A short post joins the manipulator's detachable fork to the flange by which it hangs. Above is the flange, 125 mm in diameter; below is a 70 × 70 mm plate on the fork's crossbar. Both are centred on the post.

The flange is fixed by four M10 socket screws on an 84 × 52 mm pattern, put in from below, the 84 mm running along the crossbar. Their heads are 16 mm in diameter, and screw and key need at least 80 mm between flange and plate. Keep that distance under 120 mm, or lifting height is lost.

In the proof test 1.5 kN hangs 238 mm ahead of the post. On its front face, toward the load, a hose clip needs an M4 thread 30 mm above the lower end and 9.5 mm left of centre, as seen from behind the post. 60 a year.

The load hangs ahead of the post, so it is mainly bent: 1.5 kN × 238 mm = 357 N·m. Off-centre loads tilt it sideways as well, and swinging the load round twists it, which speaks for a square tube. I saw it from 60 × 60 × 4 mm hollow section in S355. With a section modulus of about 14 cm³ the stress is some 25 MPa, and 2 MPa of tension comes on top.

Width is limited by the screws: their heads begin 34 mm from the centre, and the tube ends at 30, which leaves 4 mm for the weld. The 70 mm plate below gives 5 mm of ledge all round for the other weld.

A length of 104 mm passes screw and key with 24 mm to spare. The front wall has the M4 hole for the clip. One side wall has a 25 mm hole, 42 mm up; it lies on the neutral line of the forward bending, so it costs about 1 % of the strength.

The model, in build123d:

```python
"""Fork stub."""

import math
from build123d import *

CLIP_SCREW = 17.5
CLIP_THREAD = 4
DROP = 60
DROP_WALL = 4
DROP_CORNER = 8
STUB_L = 104
STUB_HOLE = 25
STUB_CLIP = (8, 30)
UP = (Align.CENTER, Align.CENTER, Align.MIN)
X = Vector(1, 0, 0)
Y = Vector(0, 1, 0)


def peg(at, along, d, length, mode=Mode.ADD):
    with Locations(Plane(origin=at, z_dir=along)):
        Cylinder(d / 2, length, align=UP, mode=mode)


def hole(at, along, d, depth):
    peg(at, along, d, depth, Mode.SUBTRACT)


def box_tube(width, height, wall, corner, length, start=0, end=0):
    """A hollow section along z, width along x; its ends may be mitred about y."""
    spare = width * bool(start or end)
    with BuildPart() as tube:
        with BuildSketch(Plane.XY.offset(-spare)):
            RectangleRounded(width, height, corner)
            RectangleRounded(width - 2 * wall, height - 2 * wall, corner - wall, mode=Mode.SUBTRACT)
        extrude(amount=length + 2 * spare)
        if spare:
            for z, angle, keep in ((0, start, Keep.TOP), (length, end, Keep.BOTTOM)):
                split(bisect_by=Plane((0, 0, z), z_dir=(-math.sin(math.radians(angle)), 0, math.cos(math.radians(angle)))), keep=keep)
    return tube.part


STUB_HOLE_AT, STUB_CLIP_HOLE = (DROP / 2, 0, STUB_L / 2 - 10), (STUB_CLIP[0] - CLIP_SCREW, DROP / 2, STUB_CLIP[1])

with BuildPart() as tube:
    add(box_tube(DROP, DROP, DROP_WALL, DROP_CORNER, STUB_L))
    hole(STUB_HOLE_AT, -X, STUB_HOLE, DROP_WALL)
    hole(STUB_CLIP_HOLE, -Y, CLIP_THREAD, DROP_WALL)

result = tube.part
```
